- The service door under a robot's forearm: a motor and its belt plate are taken out through the opening behind it.
- Measured from the elbow axis, x forward, y left, z up.
- Flat seat at z -30, with M3 threads at x 120 and 226, y ±37. The opening is x 128 to 240, y ±33.
- The elbow housing ends at x 108 and the forearm at x 287. The fork, which turns, begins at x 288.
- The outside completes the forearm's rounded underside, from z -47 at the elbow end to z -37 at the front.
- The motor's plate, 46 mm wide, hangs down to z -33.5 at x 226 to 229, and 1.5 mm lower when the belt is set.
- It carries nothing, but may be set down on or scraped. Indoors, white.
- Number: 1,000 a year.

Because the motor plate can hang to z -35, a flat lid on the seat would foul it. The cover has to be a shallow tray, and the forearm's rounded underside gives it the depth: 17 mm at the elbow end, 7 mm at the front.

I mould it in PC-ABS with a 2.5 mm wall. Near the plate the skin is at about z -38.7 on the centre line, so the inside is at about -36.2 there. It curves up to about -35.5 at the corners of the plate's lower edge, and so clears the plate at its lowest setting by only 0.5 mm. A thicker wall would use up that gap.

The tray is 178.2 mm long, which leaves 0.4 mm to the elbow housing and 1.4 mm to the fork. Its end walls lean 1.5° for the mould. Four tapered wells, 6 mm across at the floor, sink the M3 heads, so they don't catch when the arm is scraped or set down.

The model, in CadQuery:

```python
"""Forearm cover."""

import math
import cadquery as cq

FAR = 700
DRAFT = 1.5
CLEARANCE = 3.4
CAP_HEAD = 5.5  # ISO 4762
COUNTERBORE = math.ceil(CAP_HEAD + 0.5)

COVER_WALL, COVER_GAP = 2.5, 0.4
ELBOW_X, J4_SEAM = 108, 287
FOREARM_ROWS = ((ELBOW_X, -75, -73, -62, 33, 45, 47, 39, 56, 57.5), (160, -75, -73, -63, 28, 39, 41, 39, 56, 57.5),
                (220, -74, -72, -63, 26, 37, 39, 39, 55, 57), (J4_SEAM, -73, -71, -63, 25, 35, 37, 39, 54, 56))
BELLY_X = (ELBOW_X, J4_SEAM)
BELLY_Z = -30
BELLY_SCREWS = [(x, y, BELLY_Z) for x in (120, 226) for y in (-37, 37)]


def bow(a, heading_a, b, heading_b):
    """Control points of the arc-like curve that leaves a and reaches b at these headings."""
    ta, tb = (cq.Vector(math.cos(math.radians(h)), math.sin(math.radians(h))) for h in (heading_a, heading_b))
    a, b = cq.Vector(*a), cq.Vector(*b)
    corner = a + ta * ((b - a).cross(tb).z / ta.cross(tb).z)
    half = math.cos(math.radians(heading_b - heading_a) / 2)
    handle = 4 / 3 * half / (1 + half)
    return [a, a + (corner - a) * handle, b + (corner - b) * handle, b]


def section_of(row):
    """A crowned section with blended corners, drafted both ways from the parting at y = 0."""
    def lean(fall, run):
        return 2 * math.degrees(math.atan2(fall, run))
    s, back, b1, b2, f2, f1, front, v1, v2, v3 = row
    crown = lean(v3 - v2, (f2 - b2) / 2)
    knots = [((front, 0), 90 + DRAFT), ((f1, v1), 90 + lean(front - f1, v1) - DRAFT), ((f2, v2), 180 - crown),
             ((b2, v2), 180 + crown), ((b1, v1), 270 - lean(b1 - back, v1) + DRAFT), ((back, 0), 270 - DRAFT)]
    left = [bow(*a, *b) for a, b in zip(knots, knots[1:])]
    right = [[cq.Vector(p.x, -p.y) for p in reversed(curve)] for curve in reversed(left)]
    wire = cq.Wire.assembleEdges([cq.Edge.makeBezier(curve) for curve in left + right])
    return wire.moved(cq.Plane(origin=(s, 0, 0), xDir=(0, 0, -1), normal=(1, 0, 0)).location)


def eased(rows, count=32):
    """Rows at even steps, on curves that pass through the given ones and never overshoot them."""
    rates = [[(v - u) / (b[0] - a[0]) for u, v in zip(a, b)] for a, b in zip(rows, rows[1:])]
    slopes = [rates[0], *([2 * p * q / (p + q) if p * q > 0 else 0 for p, q in zip(a, b)] for a, b in zip(rates, rates[1:])), rates[-1]]
    even = []
    for i in range(count + 1):
        s = rows[0][0] + (rows[-1][0] - rows[0][0]) * i / count
        k = max(j for j in range(len(rates)) if rows[j][0] <= s + 1e-9)
        h = rows[k + 1][0] - rows[k][0]
        t = (s - rows[k][0]) / h
        even.append([(1 + 2 * t) * (1 - t) ** 2 * a + t * (1 - t) ** 2 * h * p + t * t * (3 - 2 * t) * b + t * t * (t - 1) * h * q
                     for a, b, p, q in zip(rows[k], rows[k + 1], slopes[k], slopes[k + 1])])
    return even


def inset(s, back, b1, b2, f2, f1, front, v1, v2, v3, wall):
    """A row a wall further in; its corners stay rounded."""
    least, slip = 1.6 * wall, 0.3 * wall
    return (s, back + wall, b1 + wall, max(b2 + slip, b1 + least), min(f2 - slip, f1 - least), f1 - wall, front - wall,
            min(v1 - slip, v2 - least), v2 - wall, v3 - wall)


def skin(rows, wall=0):
    """The solid through a link's rows, or the room a wall inside it."""
    even = eased([inset(*row, wall) for row in rows])
    return cq.Workplane(obj=cq.Solid.makeLoft([section_of(row) for row in even]))


def cover_field(wall):
    """The part of the skin that a cover takes: all beyond its seat, within its drafted end walls."""
    rise = 40
    edge = wall + COVER_GAP
    far_edge = edge + rise * math.tan(math.radians(DRAFT))
    return (
        cq.Workplane("XZ")
        .polyline([(BELLY_X[0] + edge, BELLY_Z), (BELLY_X[1] - edge, BELLY_Z),
                   (BELLY_X[1] - far_edge, BELLY_Z - rise), (BELLY_X[0] + far_edge, BELLY_Z - rise)])
        .close()
        .extrude(FAR / 2, both=True)
    )


def cover_well(wall=0):
    """The drafted well that a cover's screw sits in, or the boss round it."""
    r, hole = COUNTERBORE / 2 + wall, CLEARANCE / 2
    floor = [(0, 1), (r, 1)] if wall else [(0, 1), (hole, 1), (hole + 0.1, -COVER_WALL), (r, -COVER_WALL)]
    return (
        cq.Workplane("XZ")
        .polyline([*floor, (r + 0.7, -40), (0, -40)])
        .close()
        .revolve(360, (0, 0, 0), (0, 1, 0))
    )


outside = skin(FOREARM_ROWS).intersect(cover_field(0))
room = skin(FOREARM_ROWS, COVER_WALL).intersect(cover_field(COVER_WALL))
well, boss = cover_well(), cover_well(0.7 * COVER_WALL)
for point in BELLY_SCREWS:
    outside = outside.cut(well.translate(point))
    room = room.cut(boss.translate(point))

result = outside.cut(room)
```
